A handwheel turns this nut, and the nut raises or lowers a valve stem that cannot turn. Zero is the underside of the yoke's boss, z up.

The cast iron boss has a 32 mm bore, is 17 mm high and has a 40 mm bearing pad below. A washer 1.5 mm thick lies on top. The nut enters from below and must carry 4 kN upward against the boss, with about 0.5 mm of end play. The wheel's hub is 17.5 mm high with a 27.6 mm hexagon hole; above it goes an 8 mm lock nut, M27x1.5, tightened to 40 Nm. The hexagon must take 24 Nm.

The stem is Tr18x4, left hand, steel. Fully raised, its thread starts at z = 12.6; below that it is plain or relieved, at most 18 mm across. Greased twice a year. Quantity: 6,000 a year.

The thread slides under load on the steel stem, journal and collar on the cast iron boss; brass suits both. CW617N bar is turned, with journal, thrust face and both threads in one chucking so that they run true; the hexagon is milled after.

A 40 x 5 mm collar takes the thrust under the boss. The 31.9 mm journal runs up to z = 19, which is boss, washer and 0.5 mm of play. The hub clamps on that shoulder, so tightening the lock nut can't pinch the boss. A groove in the journal holds grease.

The stem thread occupies only the top 27 mm, above z = 18.5, so it is always fully engaged; below, the bore opens to 19 mm. About six full turns carry 4 kN at roughly 7 MPa. The mouth is countersunk to 19 mm so the first turn ends blunt. An undercut, 25 mm across, separates hexagon and M27 thread. It leaves 222 mm² of brass for about 7.4 kN of clamping, or 33 MPa.

CAD program (CadQuery, mm):

```python
"""Stem nut. Its origin is the collar's thrust face."""

from math import cos, radians, tan
import cadquery as cq

CHAMFER = 0.5
DRILL_POINT = tan(radians(20))
PLAY = 0.1  # running fits, on the diameter
TOP_T = 14
TOP_Z = 65.5
LAND_H = 2
JOINT_Z = TOP_Z + TOP_T + LAND_H
GASKET_FITTED = 0.92
BOSS_Z = 113
BOSS_TOP = 130
HEAD_Z = 13
PITCH = 4
NUT_MINOR = 14
NUT_MAJOR = 18.5
THREAD_TIP = 1.4
FLANK = 15
STEM_L = 245
COLLAR_D, COLLAR_T, JOURNAL_D, DRIVE_AF, NUT_THREAD_L, NUT_RELIEF_D = 40, 5, 32, 27.5, 27, 19
NUT_LEAD = (NUT_RELIEF_D - NUT_MINOR) / 2  # countersunk past the thread's root, so that its first turn ends blunt
GREASE_D, GREASE_Z, GREASE_W = 30, 6, 4
WASHER_T = 1.5
END_PLAY = 0.5
LOCK_D = 27
LOCK_H = 8
LOCK_PROUD = 1
UNDERCUT_D, UNDERCUT_W, UNDERCUT_R = 25, 3, 0.8
HUB_UNDER = 8
HUB_OVER = 9.5
WHEEL_TURN = 22
BONNET_Z = JOINT_Z + GASKET_FITTED
SLEEVE_Z = BONNET_Z + BOSS_Z
JOURNAL_L = BOSS_TOP - BOSS_Z + WASHER_T + END_PLAY
HUB_TOP = JOURNAL_L + HUB_UNDER + HUB_OVER
SLEEVE_L = HUB_TOP + LOCK_H + LOCK_PROUD
STEM_CREST = HEAD_Z + STEM_L - SLEEVE_Z - PITCH * WHEEL_TURN / 360  # where a crest crosses the stem nut's x axis


def thread_grooves(root_d, crest_d, start, turns):
    """The trapezoidal groove, a turn at a time, upward from the height start."""
    root, past = root_d / 2, crest_d / 2 - 0.2
    tip, mouth = THREAD_TIP / 2, THREAD_TIP / 2 + (root - past) * tan(radians(FLANK))
    helix = cq.Wire.makeHelix(PITCH, PITCH, root, lefthand=True)
    groove = (
        cq.Workplane("XZ")
        .polyline([(root, -tip), (past, -mouth), (past, mouth), (root, tip)])
        .close()
        .sweep(helix, isFrenet=True)
    )
    return [groove.translate((0, 0, start + k * PITCH)) for k in range(turns)]


journal, lock, neck, start = (JOURNAL_D - PLAY) / 2, LOCK_D / 2, HUB_TOP - UNDERCUT_W / 2, SLEEVE_L - NUT_THREAD_L
undercut = UNDERCUT_D / 2

nut = (
    cq.Workplane("XZ")
    .moveTo(NUT_RELIEF_D / 2, -COLLAR_T)
    .lineTo(COLLAR_D / 2 - CHAMFER, -COLLAR_T)
    .lineTo(COLLAR_D / 2, CHAMFER - COLLAR_T)
    .lineTo(COLLAR_D / 2, 0)
    .lineTo(journal, 0)
    .lineTo(journal, neck)
    .lineTo(undercut + UNDERCUT_R, neck)
    .tangentArcPoint((undercut, neck + UNDERCUT_R), relative=False)
    .lineTo(undercut, neck + UNDERCUT_W - UNDERCUT_R)
    .tangentArcPoint((undercut + UNDERCUT_R, neck + UNDERCUT_W), relative=False)
    .lineTo(lock, neck + UNDERCUT_W)
    .lineTo(lock, SLEEVE_L - LOCK_PROUD)
    .lineTo(lock - LOCK_PROUD, SLEEVE_L)
    .lineTo(NUT_RELIEF_D / 2, SLEEVE_L)
    .lineTo(NUT_MINOR / 2, SLEEVE_L - NUT_LEAD)
    .lineTo(NUT_MINOR / 2, start)
    .lineTo(NUT_RELIEF_D / 2, start - (NUT_RELIEF_D - NUT_MINOR) / 2 * DRILL_POINT)
    .close()
    .revolve(360, (0, 0, 0), (0, 1, 0))
)

# holds grease for journal and collar
grease = cq.Workplane("XY", origin=(0, 0, GREASE_Z)).circle(COLLAR_D / 2).circle(GREASE_D / 2).extrude(GREASE_W)
nut = nut.cut(grease)

drive = (
    cq.Workplane("XY", origin=(0, 0, JOURNAL_L))
    .circle(JOURNAL_D)
    .polygon(6, DRIVE_AF / cos(radians(30)))
    .extrude(neck - JOURNAL_L)
)
nut = nut.cut(drive)

first = start - 2 * PITCH + (STEM_CREST - start) % PITCH
for groove in thread_grooves(NUT_MAJOR, NUT_MINOR, first, NUT_THREAD_L // PITCH + 4):
    nut = nut.cut(groove, clean=False)

result = nut
```
